- For servicing, a 55 kg floor robot is tipped on to its back and rests on three of these: one high up and two low down. 7,500 a year.
- Each also hides a screw that holds the rear cover.
- The cover has a round cup for each: 13.2 mm wide at the mouth, 12.9 at the bottom and at least 12.5 deep. A screw head 7.6 mm wide and 2.2 high sits at the bottom.
- At the two low places the cover's face is free from 21 mm below the cup's centre to 38 mm above it.
- Load: up to 270 N on one pad, if the two lower ones take all the weight.
- It must not mark floors, must stand detergent, and must come out by hand with a blade when the screw is wanted.

A soft plug with a broad head does both jobs, and it needs no fastener of its own. I mould it in EPDM, which stands water and detergent. It must be a non-marking compound without carbon black, since the usual black EPDM can leave streaks on a floor.

The head is an oval of 46 × 26 mm that narrows to 42 × 22 at its face. That face is about 820 mm², so 270 N press with 0.33 MPa, which is easy for solid rubber. There are 4.2 mm of rubber over the hollow.

The peg is 13.8 mm wide at the root and 13.6 at the tip, about 0.6 mm more than the cup. It is hollow, with a bore of 8 to 8.4 mm, so it can squeeze in by hand and still grip. At 8 mm long it stops more than 2 mm short of the screw head in the shallowest cup.

The head's rim stays 0.6 mm above the cover, so that a blade finds its way in there to prise the pad out. A flat underside can't keep that gap: the peg stops short of the screw head, so a firm push or the first load closes it, and the peg's grip keeps it closed. So the underside has a round land, 20 mm wide and 0.6 mm high, about the peg. The land rests on the cover, and the rim stays clear of it for the blade.

Outside the cup the land bears on about 177 mm². Even if it takes the whole 270 N, that is 1.5 MPa, which solid rubber stands for the length of a service. If the rim is squeezed down on to the cover meanwhile, it springs clear again when the robot is set upright.

The part in CadQuery (millimetres):

```python
"""Rear pad. With its squeegee and tanks off, the robot can be tipped back on to three of these; each hides a screw."""

import cadquery as cq

RIM_RELIEF = 0.6      # under the rim of a pressed-in cap, where a blade prises it out


def oval(width, height, z):
    """A closed wire with round ends, at height z."""
    u, r = (width - height) / 2, height / 2
    return (
        cq.Workplane("XY", origin=(0, 0, z))
        .moveTo(-u, -r)
        .lineTo(u, -r)
        .tangentArcPoint((u + r, 0), relative=False)
        .tangentArcPoint((u, r), relative=False)
        .lineTo(-u, r)
        .tangentArcPoint((-u - r, 0), relative=False)
        .tangentArcPoint((-u, -r), relative=False)
        .close()
        .val()
    )


pad = cq.Workplane(
    obj=cq.Solid.makeLoft([oval(46, 26, RIM_RELIEF), oval(45.6, 25.6, 2.8), oval(42, 22, 4.8)], True)
)

# A land round the peg rests on the cover, and keeps the rim clear of it
peg_radius = 13.8 / 2 - 0.1 * RIM_RELIEF / (RIM_RELIEF + 8)      # where the tapered peg leaves the land
peg = (
    cq.Workplane("XZ")
    .polyline([
        (8 / 2, RIM_RELIEF),
        (20 / 2, RIM_RELIEF),
        (20 / 2, 0),
        (peg_radius, 0),
        (13.6 / 2, -8),
        (8.4 / 2, -8),
    ])
    .close()
    .revolve(360, (0, 0, 0), (0, 1, 0))
)

result = pad.union(peg)
```
